Cups and pitchers stand on this loose cover over a drip tray in a coffee kiosk.

1. The tray is 357.6 mm long and 107.6 mm wide inside. Its long lower corners have a 1.2 mm inside radius.
2. From the rim's top to the tray floor it is 35.8 mm at mid-length. The floor falls 2% toward the left end; the cover's top must lie level and flush with the rim.
3. A fitting up to 38 mm across stands at the tray's middle. In one tray it rises through the cover, which must lift off over it; in the other it looks up from below.
4. A paper cup with a 56 mm base is set down over the lower fitting and must not tip.
5. Spills drain through. Staff lift the cover out with their fingers to wash it, daily.

We need 240 a year.

One folded sheet does it: a channel standing upside down, its two long legs on the tray floor. I use 1.2 mm stainless 304, which stands daily washing, laser cut and bent twice.

The legs are 35.8 mm high at mid-length and taper by 2%, from 39.4 mm at the left to 32.3 mm at the right, so the top lies level on the sloping floor. It also drops in the wrong way round, and then its top slopes 4%: 7.1 mm above the rim at the right end and 7.1 mm below it at the left. So a 6 mm hole, cut with the rest, marks the left end, 25 mm in front of the middle of the left finger hole. Staff must be told that the marked end goes over the drain, which they see at the tray's low left end.

At 355 x 105 mm it has 1.3 mm of play on every side. Centred, square legs would clear the tray's 1.2 mm corner radius by only 0.1 mm. Pushed against a long wall, a square leg would ride up on the radius and lift that side by up to 1.2 mm. Nobody sets a cover down to 0.1 mm by hand, so both legs are bent 3° past square, toward each other: their feet stand at least 1.5 mm inside the cover's sides and stay off the radius even against the wall.

The middle hole is 42 mm: wide enough for the 38 mm fitting, yet a 56 mm cup base overlaps it by 7 mm all round. Twenty-eight slots of 6 x 34 mm drain the rest, with 10 mm webs between neighbours. Two 25 mm holes near the ends take a finger each. As they leave the laser, the cut edges could cut a hand, so all are deburred and broken by 0.3 mm, those of the finger holes on both faces. The model shows them square.

The model, in CadQuery:

```python
"""Tray grate. It stands upside down in the pan, flush with the rim.

Its cut edges are drawn square: break them by 0.3, those of the finger holes on both faces."""

import cadquery as cq

SKIN = 1.2
TRAY_W = 360
TRAY_D = 110
TRAY_H = 35
TRAY_HOLE = 21
RIM_T = 2
GRATE_PLAY = 1.3
GRATE_SLOT = (6, 34)
TRAY_FALL = 0.02
FINGER_HOLE = 25
FINGER_X = 155
MARK_HOLE = 6  # marks the left end, which goes over the drain
MARK_Y = 25  # toward the front, as the grate is drawn upside down
LEG_LEAN = 0.0524  # 3 degrees past square: the feet stay off the tray's corner radius
SIDES = (-1, 1)


def grid(counts, pitch, at=(0, 0)):
    return [(at[0] + (i - (counts[0] - 1) / 2) * pitch[0], at[1] + (j - (counts[1] - 1) / 2) * pitch[1]) for j in range(counts[1]) for i in range(counts[0])]


def channel(length, w, h, t, lean=0):
    """A U along x folded from sheet t, with an inside radius of t; its legs lean toward each other by the slope lean."""
    side = lambda z: w / 2 - lean * (z - 2 * t)
    return (
        cq.Workplane("YZ")
        .workplane(offset=-length / 2)
        .polyline([(-side(h), h), (-side(0), 0), (side(0), 0), (side(h), h), (side(h) - t, h), (side(t) - t, t), (t - side(t), t), (t - side(h), h)])
        .close()
        .extrude(length)
        .edges("|X").edges(">>Z[1]").fillet(t)
        .edges("|X").edges("<Z").fillet(2 * t)
    )


def trough(length, width, h, lean=0):
    """A U along x whose legs are h high at its middle and taper with the trays' fall."""
    above = (
        cq.Workplane("XZ")
        .polyline([(-length, h + TRAY_FALL * length), (length, h - TRAY_FALL * length), (length, 3 * h), (-length, 3 * h)])
        .close()
        .extrude(width, both=True)
    )
    return channel(length, width, 2 * h, SKIN, lean).cut(above)


GRATE = (TRAY_W - 2 * (SKIN + GRATE_PLAY), TRAY_D - 2 * (SKIN + GRATE_PLAY), TRAY_H - SKIN + RIM_T)

result = (
    trough(*GRATE, LEG_LEAN)
    .copyWorkplane(cq.Workplane("XY"))
    .circle(TRAY_HOLE)
    .cutBlind(SKIN)
    .pushPoints([(s * FINGER_X, 0) for s in SIDES])
    .circle(FINGER_HOLE / 2)
    .cutBlind(SKIN)
    .pushPoints([(-FINGER_X, MARK_Y)])
    .circle(MARK_HOLE / 2)
    .cutBlind(SKIN)
    .pushPoints([p for p in grid((17, 2), (16, 44)) if abs(p[0]) > 20])
    .rect(*GRATE_SLOT)
    .cutBlind(SKIN)
)
```
